This beam runs along the far side of a wafer tool's deck and joins the front beam to a post 317 mm behind it; 20 are needed a year. Heights are from its underside and lengths from the front beam's face: the front beam, 80 mm high, offers grooves for M6 nuts 20 and 60 mm up; the post, 40 mm square, is lowered into place from above, and its groove on the beam's centre line (8.4 mm wide at the mouth, between lips 4.5 mm thick, and 18 mm inside) can take M8 button heads, which a key reaches through 7 mm holes in the post, 20 and 60 mm up; a deck bar lies on the inner face and brings M6 screws at 86 and 246 mm, 60 mm up. About 35 N of frame hangs on the post, which has no foot of its own, the top takes a snap-in strip for an 8 mm groove, nothing may stand out from the outer face, and all is wiped with isopropanol.

Both ends are butt joints with no room for brackets outside, so the fastenings have to lie within the section. I use 80 x 40 profile in 6063-T6, sawn to 317 mm. Its two inner grooves stand at the heights of the front beam's grooves, and the upper one also takes the deck bar's nuts.

At the front, two bores of 20 mm, 14 mm deep, are cut into the inner grooves 20 mm from the end. Each holds a round connector, whose M6 screw pulls the beam against the front beam and is tightened from inside.

At the rear, the two core holes are tapped M8, 17.5 mm deep. Button screws stand in them, still loose, and the post's groove slides down over their heads. A 5 mm key through the post's holes then tightens them, with the heads 4.5 mm off the beam's end.

Even if the front joint held the post alone, 35 N at 337 mm is 11.8 N·m, or about 300 N at connectors 40 mm apart. That is little for M6.

Outer face and underside are skinned over, for wiping.

The model, in build123d:

```python
"""Far side beam. The solid's origin lies on its front end, in the middle of the section, 40 mm above the underside; z runs to the rear, y up, x outward."""

import math
from typing import NamedTuple
from build123d import *

X, Y, Z = Vector(1, 0, 0), Vector(0, 1, 0), Vector(0, 0, 1)
NEAR, FAR = -1, 1  # the operator stands on the near side
SIDES = (NEAR, FAR)
HANGING = (Align.CENTER, Align.CENTER, Align.MAX)
THREAD_PITCH = {2.5: 0.45, 3: 0.5, 4: 0.7, 5: 0.8, 6: 1, 8: 1.25, 10: 1}  # M10 is fine
TAP_DRILL = {2.5: 2.05, 3: 2.5, 4: 3.3, 5: 4.2, 6: 5, 8: 6.8, 10: 9}
BUTTON = "ISO7380"
LENGTH = 850
WIDTH = 450
CELL, EDGE_R, SKIN = 40, 0.8, 2
HALF_CELL = CELL / 2
GROOVE, LIP = 8.4, 4.5
GROOVE_INSIDE, GROOVE_KNEE, GROOVE_FLOOR, GROOVE_DEPTH = 18, 8.5, 10, 13
CORNER_VOID = 7
FOOT_H = 5
BASE_Z = FOOT_H
FLOOR_Z = BASE_Z + CELL
DECK_Z = BASE_Z + 2 * CELL
LOW_GROOVE_Z = FLOOR_Z - HALF_CELL
HIGH_GROOVE_Z = DECK_Z - HALF_CELL
OUTER_Y = WIDTH / 2
POST_Y, INNER_Y = OUTER_Y - HALF_CELL, OUTER_Y - CELL
CABIN_X = 357
BAY_X = (CABIN_X + CELL, LENGTH - CELL)
BAY_LENGTH = BAY_X[1] - BAY_X[0]
BAY_MID_X = sum(BAY_X) / 2
REAR_POST_X = LENGTH - HALF_CELL
BED_CELLS = 4
BED_HALF = BED_CELLS * HALF_CELL
CONNECTOR_D = 20
CONNECTOR_DEPTH = 14


def facing(point, way, across=None):
    """A place whose z points along way, and whose x along across."""
    return Plane(origin=point, z_dir=way, x_dir=across).location


def seats(points, way):
    return [facing(point, way) for point in points]


class Screws(NamedTuple):
    """Like screws: grip is what they pass through, sink the depth of their counterbores."""

    standard: str
    d: float
    length: float
    grip: float
    sink: float
    places: list


SIDE_BEAM_AT = {NEAR: facing((CELL, -POST_Y, FLOOR_Z), X, Y), FAR: facing((CELL, POST_Y, FLOOR_Z), X, Y)}
CONNECTORS_AT = [
    *[facing((CELL + HALF_CELL, side * INNER_Y, z), Y * -side, -X) for side in SIDES for z in (LOW_GROOVE_Z, HIGH_GROOVE_Z)],
    *[facing((x, side * BED_HALF, LOW_GROOVE_Z), Y * side, way) for x, way in ((CELL + HALF_CELL, -X), (BAY_X[1] - HALF_CELL, X)) for side in SIDES],
    *[facing((BAY_MID_X + end * (BAY_LENGTH - CELL) / 2, y, z), Z, X * end) for y, z in ((-POST_Y, DECK_Z), (POST_Y, FLOOR_Z)) for end in SIDES],
    *[facing((REAR_POST_X, side * (INNER_Y - HALF_CELL), FLOOR_Z), Z, Y * side) for side in SIDES],
]
BEAM_SCREWS = Screws(BUTTON, 8, 20, LIP, 0, seats([(CABIN_X + LIP, side * POST_Y, z) for side in SIDES for z in (LOW_GROOVE_Z, HIGH_GROOVE_Z)], X))


def drill(at, places, d, start, end):
    """Holes from start to end below each of the places."""
    with Locations(*[at.inverse() * place * Pos(Z=-start) for place in places]):
        Cylinder(d / 2, end - start, align=HANGING, mode=Mode.SUBTRACT)


def thread_depth(screws):
    """The thread runs a pitch and a half past the screw's tip, to the next half millimetre."""
    return math.ceil(2 * (screws.length - screws.grip + 1.5 * THREAD_PITCH[screws.d])) / 2


def tapped_holes(at, screws, through=0):
    end = screws.grip + (through or thread_depth(screws))
    drill(at, screws.places, screws.d, screws.grip, end)
    if not through:
        drill(at, screws.places, TAP_DRILL[screws.d], end, end + 2 * THREAD_PITCH[screws.d])


def profile_section(columns, rows, open_faces):
    """A profile of 40 mm cells. Grooves are open on the faces at these angles from +x, and skinned over on the others."""
    cells = [(CELL * (i - (columns - 1) / 2), CELL * (j - (rows - 1) / 2)) for i in range(columns) for j in range(rows)]
    floor, knee, side = HALF_CELL - GROOVE_DEPTH, HALF_CELL - GROOVE_KNEE, GROOVE_INSIDE / 2
    with BuildSketch() as section:
        RectangleRounded(columns * CELL, rows * CELL, EDGE_R)
        with Locations(*cells):
            Circle(TAP_DRILL[8] / 2, mode=Mode.SUBTRACT)
        with GridLocations(columns * CELL - 2 * SKIN - CORNER_VOID, rows * CELL - 2 * SKIN - CORNER_VOID, 2, 2):
            Rectangle(CORNER_VOID, CORNER_VOID, mode=Mode.SUBTRACT)
        for x, y in cells:
            for angle, dx, dy in ((0, CELL, 0), (90, 0, CELL), (180, -CELL, 0), (270, 0, -CELL)):
                if (x + dx, y + dy) in cells:
                    web = HALF_CELL - side
                    half = [(floor, GROOVE_FLOOR / 2), (web, side), (web, HALF_CELL - SKIN), (HALF_CELL, HALF_CELL - SKIN)]
                else:
                    mouth = HALF_CELL if angle in open_faces else HALF_CELL - SKIN
                    half = [(floor, GROOVE_FLOOR / 2), (knee, side), (HALF_CELL - LIP, side), (HALF_CELL - LIP, GROOVE / 2), (mouth, GROOVE / 2)]
                with Locations(Pos(x, y) * Rot(Z=angle)):
                    Polygon(*[(u, -v) for u, v in half], *half[::-1], align=None, mode=Mode.SUBTRACT)
    return section.sketch


def profile(length, columns=1, rows=1, open_faces=(0, 90)):
    extrude(profile_section(columns, rows, open_faces), length)


def connector_bores(at):
    drill(at, CONNECTORS_AT, CONNECTOR_D, 0, CONNECTOR_DEPTH)


def make_near_side_beam():
    with BuildPart() as beam:
        profile(CABIN_X - CELL, rows=2)
        connector_bores(SIDE_BEAM_AT[NEAR])
        tapped_holes(SIDE_BEAM_AT[NEAR], BEAM_SCREWS)
    return beam.part


piece = make_near_side_beam()
plane = Plane.YZ

with BuildPart() as other:
    add(piece)
    mirror(about=plane, mode=Mode.REPLACE)

result = other.part
```
